We need a cover for the encoder on the back of a servo motor, which also carries the encoder's receptacle. Take the cap's mouth as datum, heights toward the closed end, with the receptacle at 180 degrees.

The motor's end plate has a round pilot, 76.7 mm across, whose top stands 2.2 inside the mouth. Around it lies a gasket, to be squeezed from 1 to 0.8. Gasket and seat reach out under the receptacle too, to 51 from the axis and 43.5 wide. Three M3 screws stand on an 87 circle at 10, 120 and 240 degrees. Inside, the encoder's foot is 67 across, and its looped wires reach 39.7 high within a 63 mm circle.

The receptacle's flange is 38 square with M3 holes on a 29.4 square and a 28.5 barrel behind it. Its centre is 23.2 high and its gasket's seat 51 from the axis. The motor may reach 167.5 behind its mounting face and the mouth lies at 124.8, so the cap may be 42.7 high. Coolant spray and dust, IP65; 30,000 a year.

A deep, closed shape with a flat receptacle seat suits die casting, so this is A380 with one slide for the receptacle's hole. Only the mouth and the seat are faced.

The cap is 42.7 mm high with a 2.5 mm end wall, which leaves 0.5 over the wires. Its round body is 72 across at the closed end and carries 22 ribs. A 42 mm wide block grows out of it for the receptacle.

The mouth is cast 77 wide and slips over the pilot. A shoulder 2.2 mm inside stops on the pilot's top, so the screws can't squeeze the gasket past 0.8. The uneven screw angles let the cap go on one way only.

The receptacle's wall is 5.5 thick at the closed end and thins to 4.4 at the mouth, but an M3 thread 5 deep needs a drilled hole of about 7. Two inner ribs thicken the wall there, so the holes stay blind and no water gets in along the screws.

The part in CadQuery (millimetres):

```python
"""Encoder cap."""

from math import cos, hypot, radians, sin, tan
import cadquery as cq

body_len = 167.5
draft = 1
pin_draft = 3
stock = 0.5
edge_break = 0.3
root_r = 0.6
pitch = {2: 0.4, 2.5: 0.45, 3: 0.5, 4: 0.7, 6: 1}  # ISO metric coarse
clearance = {2: 2.4, 2.5: 2.9, 3: 3.4, 4: 4.5, 6: 6.6}
gasket_gap = 0.8
front_len = 18
housing_len = 92
rear_z = -front_len - housing_len
cap_seat_h = 14
tether_seat_h = 17
cap_z = rear_z - cap_seat_h - gasket_gap
cap_len = body_len + cap_z
cap_d, cap_wall = 72, 2.5  # at the closed end
cap_rib_pitch, cap_rib_first, cap_ribs, cap_rib_d, cap_rib_w = 360 / 28, -135, 22, 75.6, 3.4
skirt_d, skirt_h, cap_flange_d = 84, 7, 90
skirt_bore = 77
skirt_depth = tether_seat_h - cap_seat_h - gasket_gap  # its shoulder stops on the pilot and sets the gasket's squeeze
ear_pcd, ear_d, ear_t, ear_relief = 87, 9.6, 3.7, 7.4
ear_offset = 10  # the far ear stands off its third, so that the cap goes on one way only
block_w, block_face = 42, 51
block_wall, block_rib, block_rib_y, block_tapped = 5.5, 7.8, 11.8, 5
signal_z = -148
plate_holes = 29.4
panel_hole = 30


def polar(r, angle):
    return r * cos(radians(angle)), r * sin(radians(angle))


def circle_of(pcd, count, first=0):
    return [polar(pcd / 2, first + k * 360 / count) for k in range(count)]


def grid_of(x, y):
    return [(x, y), (-x, y), (-x, -y), (x, -y)]


def lean(height, angle=draft):
    return height * tan(radians(angle))


def drill_point(d):
    return d / 2 / tan(radians(70))


def blind_hole(d, depth, core, floor):
    """From z = 0 down: d across to depth, the drilled core to floor, then the drill's point."""
    return (
        cq.Workplane("XZ")
        .polyline([(0, 0), (d / 2, 0), (d / 2, -depth), (core / 2, -depth), (core / 2, -floor), (0, -floor - drill_point(core))])
        .close()
        .revolve(360, (0, 0), (0, 1))
        .val()
    )


def tapped_hole(d, depth):
    return blind_hole(d, depth, d - pitch[d], depth + 3 * pitch[d])


def cone_pin(d, depth, angle=pin_draft):
    """A core pin, d across at z = 0, that tapers downward."""
    return cq.Solid.makeCone(d / 2, d / 2 - lean(depth, angle), depth, cq.Vector(0, 0, 0), cq.Vector(0, 0, -1))


def boss(d, height):
    """A drafted round boss, d across at the bottom of the mouth's stock."""
    return cq.Solid.makeCone(d / 2, d / 2 - lean(height, pin_draft), height + stock, cq.Vector(0, 0, -stock))


def place(solid, points, plane):
    """Copies of the solid at the plane's points."""
    return cq.Workplane(plane).pushPoints(points).eachpoint(lambda loc: solid.moved(loc), True)


ear_holes = [polar(ear_pcd / 2, ear_offset), *circle_of(ear_pcd, 3)[1:]]
receptacle_holes = grid_of(plate_holes / 2, plate_holes / 2)
signal_h = cap_z - signal_z
block_plane = cq.Plane(origin=(-block_face, 0, signal_h), xDir=(0, 0, 1), normal=(-1, 0, 0))


def cap_room():
    """The hollow of the cap, as its core forms it."""
    depth, inner_draft = cap_len - cap_wall + stock, 1.5
    flare = lean(depth, inner_draft)
    reach = block_face - block_wall + flare
    mouth = (
        cq.Sketch()
        .push([(-reach / 2, 0)])
        .rect(reach, block_w - 2 * cap_wall + 2 * flare - 0.6)
        .reset()
        .vertices()
        .fillet(2)
        .reset()
        .circle(cap_d / 2 - cap_wall + flare - 0.3)
        .clean()
    )
    room = (
        cq.Workplane("XY", origin=(0, 0, -stock))
        .placeSketch(mouth)
        .extrude(depth, taper=inner_draft)
        .faces(">Z")
        .edges()
        .fillet(0.6)
    )

    # Two ribs keep the receptacle's screw holes blind
    rib_section = (
        cq.Sketch()
        .push([(-block_face, side * (block_rib_y + block_rib)) for side in (1, -1)])
        .rect(2 * block_rib, 2 * block_rib)
        .reset()
        .vertices()
        .fillet(1)
    )
    ribs = cq.Workplane("XY", origin=(0, 0, -stock)).placeSketch(rib_section).extrude(depth, taper=-draft)
    bore = cq.Solid.makeCone(skirt_bore / 2 + 0.1, skirt_bore / 2 - 0.1, skirt_depth + stock, cq.Vector(0, 0, -stock))
    return room.cut(ribs).union(bore)


def encoder_cap_casting():
    """A380 die casting, parted at its mouth; a slide forms the receptacle's hole."""
    height = cap_len + stock
    flare = lean(height)
    reach = block_face + 0.2 + flare
    outline = (
        cq.Sketch()
        .circle(cap_d / 2 + flare)
        .push([(-reach / 2, 0)])
        .rect(reach, block_w + 2 * flare)
        .reset()
        .clean()
    )
    body = cq.Workplane("XY", origin=(0, 0, -stock)).placeSketch(outline).extrude(height, taper=draft)
    ribs = (
        cq.Workplane("XY", origin=(0, 0, skirt_h - 1))
        .polarArray(cap_rib_d / 2 + lean(cap_len - skirt_h) - 2.25, cap_rib_first, cap_rib_pitch, cap_ribs, fill=False)
        .slot2D(4.5, cap_rib_w)
        .extrude(cap_len - skirt_h + 1, taper=draft)
    )

    def is_root(edge):
        """Where a rib's flanks and foot meet the wall."""
        c = edge.Center()
        return edge.geomType() != "LINE" and 0 < c.z < cap_len - 0.1 and hypot(c.x, c.y) < cap_d / 2 + 1

    return (
        body.union(ribs)
        .edges()
        .filter(is_root)
        .fillet(root_r)
        .union(boss(skirt_d, skirt_h))
        .union(boss(cap_flange_d, ear_t))
        .union(place(boss(ear_d, ear_t), ear_holes, cq.Plane.XY()))
        .cut(place(cone_pin(ear_relief, skirt_h - ear_t, 5), ear_holes, cq.Plane.XY((0, 0, skirt_h))))
        .cut(cap_room())
        .cut(cone_pin(panel_hole + 0.7, block_wall + 2).moved(block_plane.location * cq.Location((0, 0, 1.5))))
    )


# The mouth and the receptacle's seat are machined flat
machined = cq.Workplane("XY", origin=(-block_face, 0, 0)).box(200, 200, 200, centered=(False, True, False))
cap = encoder_cap_casting().intersect(machined)
mouth, seat = cap.faces("<Z").val(), cap.faces("<X").val()
cap = cap.newObject([mouth.outerWire(), seat.outerWire()]).edges().chamfer(edge_break)
cap = cap.cut(cq.Workplane("XY").pushPoints(ear_holes).circle(clearance[3] / 2).extrude(ear_t))
cap = cap.cut(place(tapped_hole(3, block_tapped), receptacle_holes, block_plane))

result = cap
```
